The mower's hydraulic pump stands on a steel channel, open downward, with its belt pulley spinning inside. Hands and stones must be kept out from below and at the outer end.

Datum: crankshaft axis at the engine's mounting face, x toward the pump, z up, in mm. The channel starts at the engine support, x 150. It is 140 wide inside and its sides reach down to z −60. They have 6.6 holes at z −44: at x 182 in both, and at x 258 in the rear one. Its top plate, underside at z −4, ends with the sides at x 279. Only a lug 40 wide, in the middle, runs on to x 287, where it is folded up. The pulley is 106 across, its bolt ends at z −54, and its shaft is moved between x 207 and 229 to tension the belts. These arrive from the engine side.

It comes off for every belt change. Wet grass, washing. 300 a year.

A shallow pan that slips up into the channel covers both openings with one piece, once the channel is 8 mm longer at its outer end. It is 138 mm wide for the 140 mm channel. At 139.8 mm its powder coat alone would take 0.16 of the 0.2 mm, and two folded sheets easily differ by 1 mm. The screws draw its sides out to the channel. The floor lies at z −66, which leaves 10 mm under the pulley's bolt.

The end wall's inner face is at x 287. With the shaft right out, the pulley reaches 282, so 5 mm remain. The wall rises to z −5, 1 mm lower than the channel's top plate, but plate and sides end 8 mm short of it. That leaves a slot of 8 mm on top, on both sides of the lug, and one of 10 mm at each corner above the pan's sides. A finger gets through to the pulley. So the channel's designer is asked to make its top plate and sides 8 mm longer, to x 287, with the lug cut free between, and the pan isn't to be used before that is done. Then 1 mm stays open over the wall, 4 mm under the lug's bend, and 6 mm beside the wall, where the pulley is 33 mm away: no finger reaches it. Toward the engine the pan is open for the belts.

Belt changes mean one hand on the pan and one on a spanner. So its sides have three 8.7 mm holes for M6 clinch nuts, and the screws go in from outside.

It carries nothing but knocks, so 2 mm of 5052 is enough. That alloy folds without cracking and doesn't rust where the coating chips. The corners stay open by 5 mm: no welding, and water runs out. Laser-cut, folded, powder-coated.

The model, in CadQuery:

```python
"""Pump guard. A pan that shuts the pump's bracket from below and at its end."""

import cadquery as cq

CLINCH_HOLE = {5: 6.4, 6: 8.7}
STAND_W = 300
STAND_T = 4
PUMP_BRACKET_W = 148
PUMP_BRACKET_H = 60
PUMP_LUG_X = 283
PUMP_GUARD_Z, PUMP_GUARD_SCREWS = -66, [(182, -1), (182, 1), (258, 1)]  # along the bracket, and which side
BELT_GUARD_T = 2

GUARD_SCREW_Z = 16 - PUMP_BRACKET_H

PUMP_GUARD_HALF = PUMP_BRACKET_W / 2 - STAND_T - 1  # 1 mm free on each side, for the powder coat and the errors of folding

half, start, end, t, low = PUMP_GUARD_HALF, STAND_W / 2 + 2, PUMP_LUG_X + STAND_T + BELT_GUARD_T, BELT_GUARD_T, PUMP_GUARD_Z


def block(x, z, length, width, height):
    """A box from x and z upwards, centred across the bracket."""
    return cq.Workplane("XY", origin=(x, 0, z)).box(length, width, height, centered=(False, True, False))


# the bottom and its two sides
length, height = end - 2 * t - 2 - start, GUARD_SCREW_Z + 12 - low
pan = (
    block(start, low, length, 2 * half, height)
    .edges("|X and <Z").fillet(2 * t)
    .cut(block(start, low + t, length, 2 * (half - t), height - t).edges("|X and <Z").fillet(t))
)

# the end, bent up from the bottom
width, height = 2 * (half - 2 * t - 1), -STAND_T - 1 - low
end_wall = (
    block(end - 20, low, 20, width, height)
    .edges("|Y and >X and <Z").fillet(2 * t)
    .cut(block(end - 20, low + t, 20 - t, width, height - t).edges("|Y and >X and <Z").fillet(t))
)
pan = pan.union(end_wall)

# the clinch holes, each through its own side only
for x, side in PUMP_GUARD_SCREWS:
    pan = pan.cut(
        cq.Workplane("XZ", origin=(x, side * half, GUARD_SCREW_Z))
        .circle(CLINCH_HOLE[6] / 2)
        .extrude(side * t)
    )

result = pan
```
